Four arms meet at right angles in the hub of a tethered drone, and this is the lowest layer of that hub. From the hub's centre, each arm's clamp has M4 bolts at 36 and 104 mm out, 17 mm either side of the arm, and a 4 mm pin at 70 mm. An M10 eye at the centre carries 1,000 N of hanging lines into a post above. When parachutes open, an arm brings 540 N m, taken between this layer and a similar one 74 mm higher. An M40 power socket sits 80 mm out at 315°, with an M4 earth stud beside it. Two electronic units, each with M3 screws 28 mm apart, sit 80 mm out at 45° and 225°. A boom at 135°, one layer up, has nuts at 75 and 102 mm out, 17 mm either side, that a socket wrench must reach from below. Use is outdoor and wet, for 12 craft a year.

As the lower flange of the hub, this layer sees 540 / 0.074 = 7.3 kN. Spread over an arm's four bolts, that is 1.8 kN each, or 150 MPa of bearing pressure in 3.04 mm of 6061-T6. The bolt holes, and not the broad section between them, are loaded hardest.

A laser-cut octagon, 224 mm across flats, puts an edge square to every arm and 8 mm beyond the outer bolts. All the rest is holes: 11 mm for the eye, 4.3 mm for the pins and 40.5 mm for the power socket.

Four 14 mm holes lie under the boom's nuts, so they can be tightened with this plate already in place. The plate is tumbled, and the earth stud's seat must be bare metal, because an anodised face would insulate it.

The model, in FreeCAD:

```python
"""Hub bottom plate."""

import math
import FreeCAD as App
import Part
from FreeCAD import Vector

NOSE = 135                          # bearing of boom and nozzle
PLATE = 3.04
BOLT_Y = 17
NODE_CLAMPS = (36, 104)
BOOM_CLAMPS = (75, 102)
TUBE_PIN_AT = sum(NODE_CLAMPS) / 2
PLATE_R = 112                       # half the width of node and hub plates
M3_CLEAR = 3.4
M4_CLEAR = 4.5
PIN_CLEAR = 4.3
INLET_AT = 315
INLET_R = 80
INLET_D = 40
EARTH_STUD = (100, 33)
LOWER_UNIT_R = 80
UNIT_SCREW = 14
REGULATOR_AT = 45
MODEM_AT = 225


def polar(r, angle):
    return r * math.cos(math.radians(angle)), r * math.sin(math.radians(angle))


def turned(x, y, angle):
    c, s = polar(1, angle)
    return x * c - y * s, x * s + y * c


def bolt_pairs(stations, angles=(0,)):
    """The bolt holes of clamps at these distances, on arms at these angles."""
    return [turned(x, y, a) for a in angles for x in stations for y in (-BOLT_Y, BOLT_Y)]


AXES = (0, 90, 180, 270)
TUBE_PINS = [polar(TUBE_PIN_AT, a) for a in AXES]
UNIT_SCREWS = [(0, -UNIT_SCREW), (0, UNIT_SCREW)]
LOWER_UNITS = ((LOWER_UNIT_R, REGULATOR_AT), (LOWER_UNIT_R, MODEM_AT))


def discs(points, d):
    return [Part.makeCylinder(d / 2, PLATE + 2, Vector(x, y, -1)) for x, y in points]


def octagon(half, corner):
    r = half / math.cos(math.radians(22.5))
    points = [Vector(*polar(r, 22.5 + 45 * i), 0) for i in range(8)]
    outline = Part.Face(Part.makePolygon(points + points[:1]))
    plate = outline.extrude(Vector(0, 0, PLATE))
    uprights = [e for e in plate.Edges if abs(e.CenterOfMass.z - PLATE / 2) < 0.01]
    return plate.makeFillet(corner, uprights)


def cross_plate():
    return octagon(PLATE_R, 10).cut(discs(bolt_pairs(NODE_CLAMPS, AXES), M4_CLEAR))


holes = discs([(0, 0)], 2 * 5.5)
holes += discs(TUBE_PINS, PIN_CLEAR)
holes += discs([polar(INLET_R, INLET_AT)], INLET_D + 0.5)
holes += discs([turned(*EARTH_STUD, INLET_AT)], M4_CLEAR)
holes += discs([turned(r + x, y, a) for r, a in LOWER_UNITS for x, y in UNIT_SCREWS], M3_CLEAR)
holes += discs(bolt_pairs(BOOM_CLAMPS, [NOSE]), 14)  # a socket reaches the boom's nuts through these

result = cross_plate().cut(holes)
Part.show(result)
```
